This arm joins the hip pivot of a knee exerciser to the near thigh sleeve.

- Datum: middle of the hip axis. Sizes are given as sideways, forward, up.
- Hip end: a 12.1 mm bore in a turning spool, with its floor 1 mm from the middle. The spool has a 5.2 mm hole, 12 mm from the middle and facing forward, for locking the arm against turning.
- The arm itself turns in the hip bearing, a bronze bush of 12.08 mm bore, and leaves it 62 mm from the middle.
- Sleeve: 12.2 mm bore, in a plane 132 mm to the side. Its mouth is 82 mm forward and 44 mm up, and its axis rises at 81 degrees.
- The sleeve can be drawn 50 mm up the arm, and must still hold 20 mm of it.
- Load: up to 360 N through the hip axis, in any direction square to it.
- Wiped with disinfectant. 300 a year.

All three bores call for 12 mm rod, so the questions are the path and the steel.

The rod runs straight out to the sleeve's plane, 36 mm forward, then up at a slant into the sleeve's line. Bends of 18 mm radius, one and a half diameters, leave straight lengths between them. The end stands 70 mm inside the sleeve, so 20 mm remain when it is drawn out.

Beside the hip bearing the moment is 360 N x 70 mm = 25 N m, or 149 MPa. The worst place is the mouth of the drawn-out sleeve, up to 129 mm from the hip axis: 46 N m, or 274 MPa. Mild steel S235 would yield there; S355 holds.

A cross hole tapped M5, 12 mm from the middle, takes a set screw that also keys the arm to the spool. The rod is chromed for sliding and wiping.

The part in CadQuery (millimetres):

```python
"""Thigh arm near."""

import math

import cadquery as cq

HIP_X, HIP_Z = 780, 31
KNEE_X, KNEE_Z = 878, 287
THIGH_TILT = 81
THIGH_Y = 132
THIGH_OFFSET = 17  # the thigh tube passes the knee's axis
SPOOL_WEB = 2
SPOOL_SCREW_Y = 12
ROD_D = 12
BEND = 1.5  # centre-line radius of rod and tube bends, in diameters
THIGH_ARM_KINK_X, THIGH_ARM_U, THIGH_ARM_END_U = 816, 224, 142  # end


def point(place, x=0, y=0, z=0):
    return cq.Vector(*(place * cq.Location((x, y, z))).toTuple()[0])


THIGH_FRAME = cq.Location((KNEE_X, 0, KNEE_Z), (0, 180 - THIGH_TILT, 0))  # x from the knee to the hip


def bent(points, d):
    """Rod through the corner points."""
    points = [cq.Vector(p) for p in points]
    r = BEND * d
    edges = []
    start = points[0]
    for before, corner, after in zip(points, points[1:], points[2:]):
        back = (before - corner).normalized()
        ahead = (after - corner).normalized()
        half = back.getAngle(ahead) / 2
        setback = r / math.tan(half)
        arc_start = corner + back * setback
        arc_mid = corner + (back + ahead).normalized() * (r / math.sin(half) - r)
        arc_end = corner + ahead * setback
        edges.append(cq.Edge.makeLine(start, arc_start))
        edges.append(cq.Edge.makeThreePointArc(arc_start, arc_mid, arc_end))
        start = arc_end
    edges.append(cq.Edge.makeLine(start, points[-1]))
    path = cq.Wire.assembleEdges(edges)
    profile = cq.Plane(origin=points[0], normal=points[1] - points[0])
    return cq.Workplane(profile).circle(d / 2).sweep(path)


def thigh_arm_path(side):
    """From the middle of the hip's axis, out, forward and up into the thigh sleeve."""
    up = [
        point(THIGH_FRAME, u, side * THIGH_Y, THIGH_OFFSET) - cq.Vector(HIP_X, 0, HIP_Z)
        for u in (THIGH_ARM_U, THIGH_ARM_END_U)
    ]
    return [
        (0, side * SPOOL_WEB / 2, 0),
        (0, side * THIGH_Y, 0),
        (THIGH_ARM_KINK_X - HIP_X, side * THIGH_Y, 0),
        *up,
    ]


screw_hole = (
    cq.Workplane("YZ", origin=(ROD_D / 2, -SPOOL_SCREW_Y, 0))
    .circle(5 / 2)
    .extrude(-ROD_D)
)

result = bent(thigh_arm_path(-1), ROD_D).cut(screw_hole)
```
